Needed 1,200 times a year, this fitting closes each end of a drone's crossbar and hinges it to a clamp on the landing leg. Measured from the hinge bolt, an M4, along the bar: the bar is a 14 mm tube that starts at 17 mm and has a hole for an M3 cross bolt at 27 mm, parallel to the hinge bolt. The clamp has two ears, 5.4 mm apart, which the bolt must be able to draw together by 1.4 mm; they reach 7 mm toward the bar and 12.5 mm to either side of the bolt, and stand tilted by up to 21°. The leg's surface lies 10 mm behind the bolt. Landings pull on the bar with about 440 N, outdoors and in the wet.

The ears have to close from 5.4 to 4 mm, so the tang between them is 4 mm thick. The other end is a round socket for the tube. Both fit in an 18 mm bar of 6061-T6, which is turned, bored and drilled, with the two flats of the tang milled afterwards.

Tilted by 21°, a corner of the ears comes 11 mm along the bar. The flats therefore run to 14 mm before the full diameter begins. Behind the bolt the tang ends at 6 mm, with its tip tapered, and at 21° it stays 2.6 mm clear of the leg.

The socket is 14.25 mm in bore and 19 mm deep, with a wall of 1.9 mm. An M3 bolt through socket and tube carries the 440 N, which presses on the socket's two walls with about 39 MPa.

The model, in build123d:

```python
"""Bar end."""

from typing import NamedTuple
from build123d import *

BAR_D = 14
BAR_END_D = 18
TANG_T = 4
TANG_L = 7
BAR_END_L = 36
BAR_START = 17
BAR_SCREW = 27
CLEAR = {3: 3.4, 4: 4.5, 5: 5.5, 6: 6.6}
Y = Vector(0, 1, 0)
Z = Vector(0, 0, 1)


class Bore(NamedTuple):
    """A drilled hole: depth is that of its full diameter."""
    at: tuple
    along: tuple
    d: float
    depth: float
    tap: float = 0
    tap_depth: float = 0
    pitch: float = 0
    ream: bool = False
    lead_in: float = 0


def drilled(at, along, d, depth, ream=False, lead_in=0):
    return Bore(tuple(at), tuple(along), d, depth, ream=ream, lead_in=lead_in)


def cut_holes(bores):
    tools = []
    for b in bores:
        r, big = b.d / 2, max(b.tap, b.d) / 2
        step = [(big, b.tap_depth), (r, b.tap_depth)] if b.tap else []
        mouth = [(big + b.lead_in, -1), (big + b.lead_in, 0), (big, b.lead_in)] if b.lead_in else [(big, -1)]
        section = Face(Wire.make_polygon([(x, 0, z) for x, z in [(0, -1), *mouth, *step, (r, b.depth), (0, b.depth + 0.6 * r)]]))
        tools.append(Plane(b.at, z_dir=b.along) * Solid.revolve(section, 360, Axis.Z))
    add(tools, mode=Mode.SUBTRACT)


def turn(profile, plane=Plane.XY, mode=Mode.ADD):
    """Revolves (radius, height) points about the plane's z axis."""
    section = Face(Wire.make_polygon([(r, 0, z) for r, z in profile]))
    add(plane * Solid.revolve(section, 360, Axis.Z), mode=mode)


def rod(at, along, d, length, end_d=None, mode=Mode.ADD):
    turn([(0, 0), (d / 2, 0), ((end_d or d) / 2, length), (0, length)], Plane(at, z_dir=along), mode)


def block(xs, ys, zs, mode=Mode.ADD, r=0, along=Axis.Z):
    box = Solid.make_box(*(abs(b - a) for a, b in (xs, ys, zs)), Plane((min(xs), min(ys), min(zs))))
    add(box.fillet(r, box.edges().filter_by(along)) if r else box, mode=mode)


TANG_ROOT, BAR_END_BORE = 14, BAR_D + 0.25


def bar_end_holes():
    return [drilled((0, TANG_T / 2, 0), -Y, CLEAR[4], TANG_T + 1), drilled((0, BAR_END_D / 2, BAR_SCREW), -Y, CLEAR[3], BAR_END_D + 1)]


def bar_end_outside():
    r = BAR_END_D / 2
    return [(r - 4, -TANG_L + 1), (r, -1), (r, BAR_END_L - 0.5), (r - 0.5, BAR_END_L)]


with BuildPart() as end:
    turn([(0, -TANG_L + 1), *bar_end_outside(), (0, BAR_END_L)])
    rod((0, 0, BAR_START), Z, BAR_END_BORE, BAR_END_L, mode=Mode.SUBTRACT)
    for side in (-1, 1):
        block((-BAR_END_D, BAR_END_D), (side * TANG_T / 2, side * BAR_END_D), (-TANG_L, TANG_ROOT), Mode.SUBTRACT)
    cut_holes(bar_end_holes())

result = end.part
```
